- Shell round the electronics of a crop-spraying drone. It keeps out spray, dust and hose water; two metal plates inside and above carry the arms.
- Datum: craft's middle at the height of the arms' axes; x left, nose toward −y, z up.
- Floor plate, 2 mm thick, lies on the shell's floor with its underside at z = −27. The lid's underside is at z = +25, over a seal 1.4 mm thick when squeezed.
- Four 35 mm arm tubes leave at z = 0, 41.5° from x. Their lines cross x = 0 at y = ±61. Folding joints start 374 mm inward from the motors at (±530, ±530).
- A tank collar, 148 x 168 mm with 34 mm corners, passes the floor at y = −80.
- Leg spacers, 18 x 25 mm, pass it at (±100, −241) and (±100, 178), their 18 mm sides running outward at 59° to x.
- M4 button heads, 7.6 mm wide, sit under the floor plate. Eight are at (±52, −272), (±101, −26), (±52, 262) and (±27, 345). Each arm has four more, 12 mm along and 20 mm across from a point on its axis, 560 mm inward from a front motor or 606 mm from a rear one.
- Fourteen round metal spacers, 8 mm wide, are pressed into the floor for the brackets' and rails' screws: at (±34, −250), (±44, −180), (±41, 22) and (±80, 53, 86, 210 and 243).
- Grommets in the floor plate have flanges that the shell must clear: 31 mm at (0, −226), 21 mm at (±62, 21) and (0, 308), 19 mm at (±92, −62) and (±92, −2).
- The floor also passes the bus bars' boot, 50 x 10 mm, at (0, 20.5), two 10 mm aerials at (±108, −100) and the height radar's M3 screws at (±38, 308).
- 300 a year.

The plates carry flight loads, so the shell only has to enclose and seal. I rotomould it shut in PA6 with a 3 mm wall. That gives a hollow body and four arm stubs in one piece, from a tool that suits 300 a year. A router then opens the hatch, the stubs and the floor.

The outline is widest at the arms' axes. It drafts 14° below and 4° above, so the mould can part there. The rim turns inward to 19 mm from the outline and leaves a flat land for the seal.

The stubs taper from 47 to 43 mm outside. At the mouth the bore is about 37 mm, which leaves 1 mm round each tube for silicone. They end 3 mm short of the folding joints. An 8 mm blend joins them to the hull.

The collar and the leg spacers pass with 0.3 mm play all round, so the legs don't clamp on plastic. Holes of 9 mm clear the screw heads.

Laid dry on the floor, the floor plate would let hose water creep in through the collar's gap, the leg windows and the holes for screw heads and aerials. So a bead of silicone goes round every opening in the floor before the plate is laid on it. What squeezes into the leg windows is wiped off, so that the leg spacers meet bare metal. The way for the bus bars' boot runs on through the plate, so the 1 mm gap round the boot is filled too, once the bars are in. At the leg windows one bead isn't enough. The plate ends 20 mm inside the outline; the rear windows reach its edge and the front ones pass it by 0.6 mm. Once the leg spacers are in, a second bead joins the plate's edge to the floor past each window.

The floor's fits need two more steps. A rotomoulded wall varies by about 15%, so the floor can come out 0.45 mm thicker than the 3 mm leg spacers, and the legs would then clamp on plastic after all. So the router skims the floor's inside to 3 mm wherever it is thicker, with 0.2 mm allowed under and nothing over. PA6 also grows by about 0.6% as it takes up moisture from the air. Over the 419 mm between front and rear leg spacers that is 2.5 mm, against 0.3 mm of play. So each shell lies at 70 °C and 62% humidity until its weight settles, before the router cuts the floor. That leaves it about as moist as ordinary air does; damper air would swell it too far.

The model, in build123d:

```python
"""Body. Here z counts from the ground, so the arms' axes, the brief's z = 0, lie at z = 318."""

import functools
import math
from build123d import *

ROTOR_XY = 530
ARM_Z, ARM_ANGLE = 318, 41.5
QUARTERS = {"front left": (1, -1), "rear left": (1, 1), "rear right": (-1, 1), "front right": (-1, -1)}
CLEAR = {3: 3.4, 4: 4.5, 5: 5.5, 6: 6.6}
FOAM_T = 1.4
BODY_PLAN = [(52, -316, 110), (136, -252, 110), (169, -168, 90), (126, -50, 200), (136, 205, 220), (42, 388, 44)]
BODY_Z, BODY_TOP, BODY_WALL = 288, 343, 3
BODY_DRAFT, BODY_ROUND = (14, 4), (14, 6)  # below and above the arms' axes
HATCH_INSET = 19
HEAD_ROOM = 9
STUB_U, STUB_D, STUB_BLEND = (-575, -377), (47, 43), 8  # u runs outward along an arm, from its motor's axis
FLOOR_Z = BODY_Z + BODY_WALL
RIM_Z = BODY_TOP - FOAM_T
WELL_Y, WELL = -80, (144, 164, 32)
COLLAR_SPIGOT = 2
COLLAR_PLAY = 0.3
GUTTER = (194, 18, 8)
GUTTER_DRAIN = 40
POSTS = [(sx * x, y) for x, y in ((52, -272), (101, -26), (52, 262), (27, 345)) for sx in (1, -1)]
HOSE_X, HOSE_Y = 92, {-1: -62, 1: -2}  # where the front and the rear hoses pass the floor
NOSE_WAY, SENSOR_WAY = (0, -226), (62, 21)  # cable ways through the floor
NOSE_GROMMET, LEAD_GROMMET, HOSE_GROMMET, GROMMET_ROOM = (25, 19, 31), (16, 10, 21), (14, 8, 19), 10  # hole, bore and flange; the body stands clear of them
SPACER_SEAT = 7.95
ROOT_U = {-1: -560, 1: -606}  # the front and the rear root clamps
ROOT_BOLTS = [(u, v) for u in (-12, 12) for v in (-20, 20)]
LATCH_Y = 30
LEG_LEAN = 29
LEG_RAKE = 39
SKID_X = 261
SKID_Z = 13
LEG_Y = (-255, 192)
LEG_RISE = (BODY_Z - SKID_Z) / math.cos(math.radians(LEG_LEAN))
LEG_BLOCK_X = -16
LEG_BLOCK = (18, 25, 8.5)
LEG_WINDOW_PLAY = 0.3
CRADLE_BOLTS = [(sx * x, y) for x, y in ((44, -180), (41, 22)) for sx in (1, -1)]
NOSE_BOLTS = [(-34, -250), (34, -250)]
ALTIMETER_Y = 308
ALTIMETER_BOLT_X = 38
RAIL_X = 80
RAIL_Y = 148
RAIL_BOLTS = (-95, -62, 62, 95)
BAR_Y = 20.5
BUS_WAY = (52, 12, 4)
AERIALS = [(108, -100), (-108, -100)]
AERIAL_HOLES = (6.5, 12)
UP, DOWN = (Align.CENTER, Align.CENTER, Align.MIN), (Align.CENTER, Align.CENTER, Align.MAX)
ALONG = Plane.YZ.location  # lays a piece's z along an arm


def on(point, axis=(0, 0, 1), x=None):
    return Plane(origin=point, x_dir=x or ((0, 1, 0) if axis[0] else (1, 0, 0)), z_dir=axis).location


def level(points, z):
    return [(x, y, z) for x, y in points]


def bore(places, d, depth):
    """Holes from each place along its -z."""
    with Locations(*places):
        Cylinder(d / 2, depth, align=DOWN, mode=Mode.SUBTRACT)


def flat_place(place):
    return place.position.X, place.position.Y


SIDES = list(QUARTERS.values())
ARMS = [on((sx * ROTOR_XY, sy * ROTOR_XY, ARM_Z), x=(sx * math.cos(math.radians(ARM_ANGLE)), sy * math.sin(math.radians(ARM_ANGLE)), 0)) for sx, sy in SIDES]
ROOTS = [arm * Pos(ROOT_U[sy], 0) for arm, (sx, sy) in zip(ARMS, SIDES)]
LEG_X = SKID_X - LEG_RISE * math.sin(math.radians(LEG_LEAN))
LEGS = [on((sx * LEG_X, LEG_Y[sy > 0], BODY_Z), x=(sx * math.sin(math.radians(LEG_LEAN)), sy * math.tan(math.radians(LEG_RAKE)), 0)) for sx, sy in SIDES]
FRAME_BOLTS = [flat_place(root * Pos(p)) for root in ROOTS for p in ROOT_BOLTS] + POSTS
RAIL_HOLES = [(sx * RAIL_X, RAIL_Y + y) for sx in (1, -1) for y in RAIL_BOLTS]
ALTIMETER_BOLTS = [(sx * ALTIMETER_BOLT_X, ALTIMETER_Y) for sx in (1, -1)]
LEAD_WAYS = [SENSOR_WAY, (-SENSOR_WAY[0], SENSOR_WAY[1]), (0, ALTIMETER_Y)]
HOSE_WAYS = [(sx * HOSE_X, HOSE_Y[sy]) for sx, sy in SIDES]
SPACED_BOLTS = CRADLE_BOLTS + NOSE_BOLTS + RAIL_HOLES
FLOOR_HOLES = [(ALTIMETER_BOLTS, CLEAR[3], CLEAR[3]), (SPACED_BOLTS, CLEAR[4], SPACER_SEAT), (AERIALS, *AERIAL_HOLES),
               *[(places, size[0], size[0] + GROMMET_ROOM) for places, size in (([NOSE_WAY], NOSE_GROMMET), (LEAD_WAYS, LEAD_GROMMET), (HOSE_WAYS, HOSE_GROMMET))]]


def body_plan(inset, z=0):
    """The body's outline, moved inward by inset."""
    corners = BODY_PLAN + [(-x, y, r) for x, y, r in BODY_PLAN[::-1]]
    with BuildSketch(Plane.XY.offset(z)) as plan:
        with BuildLine():
            FilletPolyline(*[c[:2] for c in corners], radius=[c[2] for c in corners], close=True)
        make_face()
        if inset:
            offset(amount=-inset)
    return plan.sketch


def grown(size, by):
    """A rounded rectangle's sizes, with its edge moved outward."""
    return size[0] + 2 * by, size[1] + 2 * by, size[2] + by


def well_plan(by, z=0, parts=("well",)):
    """The tank's well, its gutter and the gutter's drain, with their edges moved outward."""
    with BuildSketch(Plane.XY.offset(z)) as plan:
        if "well" in parts:
            with Locations((0, WELL_Y)):
                RectangleRounded(*grown(WELL, by))
        with Locations((0, LATCH_Y)):
            if "gutter" in parts:
                RectangleRounded(*grown(GUTTER, by))
            if "drain" in parts:
                Rectangle(GUTTER_DRAIN + 2 * by, LATCH_Y - WELL_Y, align=(Align.CENTER, Align.MAX))
    return plan.sketch


def floor_ways(in_body):
    with BuildSketch() as ways:
        add(well_plan(COLLAR_SPIGOT + COLLAR_PLAY))
        with Locations((0, BAR_Y)):
            RectangleRounded(*BUS_WAY)
        for places, *sizes in FLOOR_HOLES:
            with Locations(*places):
                Circle(sizes[in_body] / 2)
        if in_body:
            with Locations(*[Pos(0, 0, -BODY_Z) * leg * Pos(LEG_BLOCK_X, 0) for leg in LEGS]):
                RectangleRounded(*grown(LEG_BLOCK, LEG_WINDOW_PLAY))
    return ways.sketch


@functools.cache
def body_skin(wall=0, run_out=0):
    """The hull with its four tapered arm stubs; with a wall, the room inside. run_out lengthens the stubs, so that the room breaks through their mouths."""
    with BuildPart() as skin:
        waist = body_plan(wall, ARM_Z)
        extrude(waist, ARM_Z - BODY_Z - wall, dir=(0, 0, -1), taper=BODY_DRAFT[0])
        extrude(waist, RIM_Z - ARM_Z - wall, taper=BODY_DRAFT[1])
        fillet(skin.faces().sort_by(Axis.Z)[0].edges(), BODY_ROUND[0] - wall)
        fillet(skin.faces().sort_by(Axis.Z)[-1].edges(), BODY_ROUND[1] - wall)
        length = STUB_U[1] - STUB_U[0]
        end = STUB_D[1] - (STUB_D[0] - STUB_D[1]) * run_out / length
        with Locations(*[arm * Pos(STUB_U[0], 0) * ALONG * Rot(0, 0, 45) for arm in ARMS]):
            Cone(STUB_D[0] / 2 - wall, end / 2 - wall, length + run_out, align=UP)
        fillet(skin.edges(Select.NEW), STUB_BLEND + wall)
    return skin.part


# The shell is conditioned before its floor is cut, and the floor's inside is skimmed to BODY_WALL where it is thicker
# A bead of silicone round every opening seals the floor to the floor plate, and a second one the plate's edge past each leg window
# The stubs' mouths, the cable ways and the gap round the bus bars' boot are stopped with silicone once tubes, leads and bars are in
skin, room = body_skin(), body_skin(BODY_WALL, 1)
with BuildPart() as body:
    add(skin)
    add(room, mode=Mode.SUBTRACT)
    extrude(body_plan(HATCH_INSET, RIM_Z + 1), -BODY_WALL - 2, mode=Mode.SUBTRACT)
    extrude(Pos(0, 0, BODY_Z - 1) * floor_ways(in_body=True), BODY_WALL + 2, mode=Mode.SUBTRACT)
    bore(level(FRAME_BOLTS, FLOOR_Z + 1), HEAD_ROOM, BODY_WALL + 2)  # room for the heads under the floor plate

result = body.part
```
